- Floor of a prosthetic forearm: bolts the whole hand to a limb socket or stand, and holds the controller and power sockets.
- Datum: centre of the mounting face; Z to the hand, Y to the back, mm.
- Mounting, ISO 9409-1-40-4-M6: four M6 on a 40 circle at 45°, pilot 25, pin 6 at (0, 20).
- Forearm shell: 2.5 wall, skin oval 77 x 72 at z 0, to 58 x 57 at z 146. Its M3 inserts start at z 6, at (±30.3, 3) and (±19, -22.8). Behind y 9 the shell is open, and the lid fills it up to z 39.5.
- Circuit board: underside z 10.4, 1.6 thick, rear edge y 25.5, tapping screws 2.2 at (±21.7, 4) and (-5, -23). USB socket faces back at x 0, z 16.4.
- Rocker switch, cut-out 19.2 x 12.9; power jack with M8 thread.
- Load: 50 N backward at z 315.
- 50 a year, indoors.

All the hand's load leaves through this piece: 50 x 315 = 16 N m. The M6 rows are 28 mm apart, so two inserts share about 560 N. A 6 mm PETG floor is too thin for a 7 mm insert in a blind hole, so 11 mm bosses rise to 8.5 mm round each one. That still leaves 1.9 mm under the board for its solder tails. The pilot is 4 mm deep and keeps 2 mm of floor.

Within the shell the floor sits 0.2 mm clear of the wall. At the back it grows into the missing part of the skin. There I set a flat panel, 2 mm thick, at y 28: switch and jack need a flat seat, and set back like this they hardly stand out of the oval. The board's edge clears it by 0.5 mm. The USB window is 13 x 9 mm, to take the body of a plug.

It is printed on its mounting face, with the panel upright and supports in the windows and blind holes.

CAD program (build123d, mm):

```python
"""End lid."""

import functools
import math
from build123d import *

PLAY = 0.2  # a side, between printed pieces
LEAD_IN = 0.4
M3_CLEAR = 3.4
M3_SINK = 6.8
TAPPING_PILOT = 1.9
ARM_LENGTH = 146
ARM_END, ARM_WRIST = (77, 72), (58, 57)  # width and depth
WALL = 2.5
SEAM_Y = 9
LID_THICK = 6
LID_SCREWS = [(side * x, y) for side in (-1, 1) for x, y in ((30.3, 3), (19, -22.8))]
PANEL_Y, PANEL_THICK, PANEL_TOP = 28, 2, 39.5  # the flat socket panel
SWITCH_X, JACK_X, PANEL_ROW = -7.5, 11.5, 30
SWITCH_HOLE, JACK_HOLE = (19.2, 12.9), 8.2  # KCD1 rocker; 5.5 x 2.1 jack with an M8 thread
USB_WINDOW, USB_HIGH = (13, 9), 4.4  # takes the body of a micro USB plug
MOUNT_CIRCLE, MOUNT_PILOT, MOUNT_PIN = 40, (25, 4), (6, 6)  # diameter and depth
M6_INSERT = 7
MOUNT_BOSS_D = 11
MOUNT_HOLE_DEEP = 7.5
MOUNT_BOSS_TOP = 8.5
BOARD_Z, BOARD_THICK = 10.4, 1.6
BOARD_TOP = BOARD_Z + BOARD_THICK
BOARD_SCREWS = [(-21.7, 4), (21.7, 4), (-5, -23)]
BOARD_BOSS_D = 6
UP = (Align.CENTER, Align.CENTER, Align.MIN)
FAR = 200


def polar(radius, degrees):
    return radius * math.cos(math.radians(degrees)), radius * math.sin(math.radians(degrees))


def arm_half(z, inset=0):
    return [(end + (wrist - end) * z / ARM_LENGTH) / 2 - inset for end, wrist in zip(ARM_END, ARM_WRIST)]


MOUNT_HOLES = [polar(MOUNT_CIRCLE / 2, 45 + 90 * k) for k in range(4)]


def hole(diameter, depth, lead_in=LEAD_IN, above=1):
    """A hole down from z = 0 with a chamfered mouth."""
    r = diameter / 2
    with BuildPart() as tool:
        with BuildSketch(Plane.XZ):
            Polygon((0, -depth), (r, -depth), (r, -lead_in), (r + lead_in, 0), (r + lead_in, above), (0, above), align=None)
        revolve(axis=Axis.Z)
    return tool.part


def block(x, y, z):
    """A box between two values on each axis."""
    return Solid.make_box(x[1] - x[0], y[1] - y[0], z[1] - z[0], Plane((x[0], y[0], z[0])))


ALL = (-FAR, 2 * FAR)


@functools.cache
def arm_body(inset=0, start=0, end=ARM_LENGTH):
    with BuildPart() as body:
        for z in (start, end):
            with BuildSketch(Plane.XY.offset(z)):
                Ellipse(*arm_half(z, inset)[::-1], rotation=90)
        loft(ruled=True)
    return body.part


# The floor of the forearm, with the mounting face, the socket panel and the board's bosses
with BuildPart() as room:
    add(arm_body(WALL, LID_THICK, PANEL_TOP + 1))
    add(block(ALL, (PANEL_Y - PANEL_THICK, FAR), ALL), mode=Mode.SUBTRACT)
with BuildPart() as lid:
    add(arm_body(0, 0, PANEL_TOP))
    add([block(ALL, (-FAR, SEAM_Y + PLAY), ALL), block(ALL, (PANEL_Y, FAR), (LID_THICK, FAR))], mode=Mode.SUBTRACT)
    add(room.part, mode=Mode.SUBTRACT)
    add(arm_body(WALL + PLAY, 0, LID_THICK))
    with Locations(*[(x, y, LID_THICK) for x, y in BOARD_SCREWS]):
        Cylinder(BOARD_BOSS_D / 2, BOARD_Z - LID_THICK, align=UP)
    with Locations(*[(x, y, BOARD_Z) for x, y in BOARD_SCREWS]):
        add(hole(TAPPING_PILOT, 6, 0.3), mode=Mode.SUBTRACT)
    with Locations(*MOUNT_HOLES, (0, MOUNT_CIRCLE / 2)):
        Cylinder(MOUNT_BOSS_D / 2, MOUNT_BOSS_TOP, align=UP)
    for size, places in (((M6_INSERT, MOUNT_HOLE_DEEP), MOUNT_HOLES), (MOUNT_PILOT, [(0, 0)]), (MOUNT_PIN, [(0, MOUNT_CIRCLE / 2)])):
        with Locations(*[Pos(x, y, 0) * Rot(180, 0, 0) for x, y in places]):
            add(hole(*size), mode=Mode.SUBTRACT)
    with Locations(*[Pos(x, y, 0) * Rot(180, 0, 0) for x, y in LID_SCREWS]):
        CounterSinkHole(M3_CLEAR / 2, M3_SINK / 2, depth=LID_THICK, counter_sink_angle=90)
    with BuildSketch(Plane.XZ.offset(-PANEL_Y)):
        with Locations((SWITCH_X, PANEL_ROW)):
            Rectangle(*SWITCH_HOLE)
        with Locations((JACK_X, PANEL_ROW)):
            Circle(JACK_HOLE / 2)
        with Locations((0, BOARD_TOP + USB_HIGH)):
            Rectangle(*USB_WINDOW)
    extrude(amount=PANEL_THICK, mode=Mode.SUBTRACT)

result = lid.part
```
